Three identical plates, 450 a year, form the coupling at the tail of a driverless tractor: two hold a cart's drawbar eye between them and the third guides the top of the coupling pin. With the pin's axis as datum, the upright plate that carries them lies 133 mm forward and is 208 mm wide; the pin is 24.8 mm thick. The eye is 15 mm thick and 70 mm across, enters from the rear into a 35 mm gap and may arrive 15 mm too high or too low. A slack train snatches with 2,400 N, shared by the two lower plates, and a foot pedal's tip can push up under the top one with 1,400 N.

Nothing here is highly stressed: with the eye lying on the lower plate, that plate takes about 1,700 N, which is under 6 MPa of bearing pressure on a 25 mm hole through 12 mm. Guiding the eye sets the thickness instead. One face is milled away at 20° toward the rear edge, 9 mm deep, which leaves a 3 mm lip. Two plates facing each other open the 35 mm gap to 53 mm, so a 15 mm eye enters up to 19 mm off height.

The slope begins about 25 mm behind the pin's axis, clear of the hole, so the pin keeps its full 12 mm of support. The plate is 183 mm long and 208 mm wide, which gives a weld along the whole carrier. Its rear corners are rounded to 18 mm. It is laser-cut from S355. The hole is finished in line through all three after welding, because the pin must slide with only 0.2 mm of play. Turned over, the same piece makes the upper lip.

The part in FreeCAD (millimetres):

```python
"""Hitch jaw. Origin on the pin's axis; the middle one is turned over, so that the two lips flare."""

import FreeCAD as App
import Part
from FreeCAD import Vector

HITCH_X = 1465
TAIL_PLATE_X, TAIL_PLATE_T = 1308, 12
TAIL_FACE = TAIL_PLATE_X + TAIL_PLATE_T
HITCH_T, HITCH_W, JAW_END = 12, 208, 1515
JAW_ROOT = TAIL_FACE + HITCH_T
FLARE, FLARE_ANGLE = 9, 20  # on each lip: the mouth opens from 35 to 53
PIN_D = 25

end = JAW_END - HITCH_X
jaw = Part.makeBox(JAW_END - JAW_ROOT, HITCH_W, HITCH_T, Vector(JAW_ROOT - HITCH_X, -HITCH_W / 2, 0))
corners = [
    e for e in jaw.Edges
    if abs(e.CenterOfMass.x - end) < 0.01 and abs(abs(e.CenterOfMass.y) - HITCH_W / 2) < 0.01
]
jaw = jaw.makeFillet(18, corners)
jaw = jaw.cut(Part.makeCylinder(PIN_D / 2, HITCH_T))

flare = Part.makeBox(2 * end, 2 * HITCH_W, HITCH_T, Vector(-end, -HITCH_W, 0))
flare.rotate(Vector(0, 0, 0), Vector(0, 1, 0), FLARE_ANGLE)
flare.translate(Vector(end, 0, HITCH_T - FLARE))
jaw = jaw.cut(flare)

result = jaw
Part.show(result)
```
